Inside a robot joint this part holds the fixed ring of a strain wave reducer to the cast housing and passes on 1150 N m at peak; heights are from the back face of the output bearing's outer ring. That ring is 184 mm outside with a ring-shaped recess in that face, 153.5 mm inside, 158 mm outside and 2.2 mm deep, and 16 M6 screws on a 171 mm circle come up through it into the housing's shoulder at 14 mm, beyond which the housing narrows from 184.08 to 157 mm. The reducer's ring, 155 mm outside, has its face at 39 mm with a 123.99 mm spigot 2 mm long, and is held by 16 M8 screws of class 12.9 on a 140 mm circle, put in from the bearing's side and tightened to 28 kN. The bearing's inner ring turns level with the datum and a 114 mm flexible cup turns inside; 240 a year.

The part centres the reducer on the bearing, so both pilots have only 0.01 mm of play: a 157.99 mm spigot in the bearing's recess and a 124 mm bore for the reducer's ring. The housing merely surrounds it, with more play.

It is turned from tube. A 14 mm flange is clamped between bearing and housing. At an assumed 10 kN each, the 16 M6 screws hold 16 × 10 × 0.15 × 85.5 = 2050 N m by friction. From the flange a 155 mm barrel reaches through the housing's throat to the reducer.

The M8 heads sit in a 154.5 mm counterbore, 8.5 mm above the datum. They are 8 mm high, so 0.5 mm remains to the turning ring.

Those heads decide the material. 28 kN on the 69 mm² under each head is about 405 MPa, which would crush 6061; 7075-T6 bears it. The bore leaves 5 mm round the flexible cup.

CAD program (CadQuery, mm):

```python
"""Shoulder gear case. The brief's datum lies at z = 33 here; heights run the same way."""

import cadquery as cq

CLEAR = {3: 3.4, 4: 4.5, 5: 5.5, 6: 6.6, 8: 9, 10: 11, 12: 13.5}
HEAD = {3: 5.5, 4: 7, 5: 8.5, 6: 10, 8: 13, 10: 16, 12: 18}  # ISO 4762, class 12.9; set with thread locker, but with a dry nylon patch in the PC-ABS caps, which the liquid cracks
LEAD = 0.5  # lead-in chamfer
PLAY = 0.04
GEAR_PLAY = 0.01  # of the pilots that centre a reducer: the five between its splines leave 0.025 off centre at worst
PILOT = 2

lip, seal_w, bearing_od, bearing_w, case_flange = 3, 8, 184, 20, 14
spline_od, pilot, cup = 155, 124, 38
bearing_size, bearing_circle, bearing_count = 6, 171, 16
spline_size, spline_circle, spline_count = 8, 140, 16

# heights, from the output end up
seal_z = lip + 1
bearing_z = seal_z + seal_w + 1
case_z = bearing_z + bearing_w
seat_z = case_z + case_flange
boss_z = case_z + 1
spline_z = boss_z + cup

# screws
head_room = spline_size + 0.5
case_bore = spline_circle + HEAD[spline_size] + 1.5
case_spigot = case_bore + 3.5


def make_gear_case():
    """Its spigot centres it on the output bearing; the housing only carries the two."""
    spigot, tip, floor = case_spigot - GEAR_PLAY, case_z - PILOT, case_z + head_room
    flange = (
        cq.Workplane("XY", origin=(0, 0, case_z))
        .circle((bearing_od - PLAY) / 2)
        .extrude(case_flange)
        .faces("<Z").edges().chamfer(LEAD)
        .faces(">Z").edges().chamfer(1)
    )
    case = (
        cq.Workplane("XY", origin=(0, 0, tip))
        .circle(spigot / 2)
        .extrude(PILOT)
        .union(flange)
        .faces(">Z").workplane()
        .circle(spline_od / 2)
        .extrude(spline_z - seat_z)
        .faces(">Z").edges().chamfer(LEAD)
    )
    case = (
        case.faces(">Z").workplane()
        .hole(pilot)
        .faces(">Z").edges(cq.selectors.RadiusNthSelector(0)).chamfer(0.3)
        .faces("<Z").workplane()
        .hole(case_bore, floor - tip)
        .faces("<Z").edges().chamfer(0.3)
    )
    for size, circle, count in (
        (bearing_size, bearing_circle, bearing_count),
        (spline_size, spline_circle, spline_count),
    ):
        case = (
            case.faces(">Z").workplane()
            .polarArray(circle / 2, 0, 360, count)
            .hole(CLEAR[size])
        )
    return case


result = make_gear_case()
```
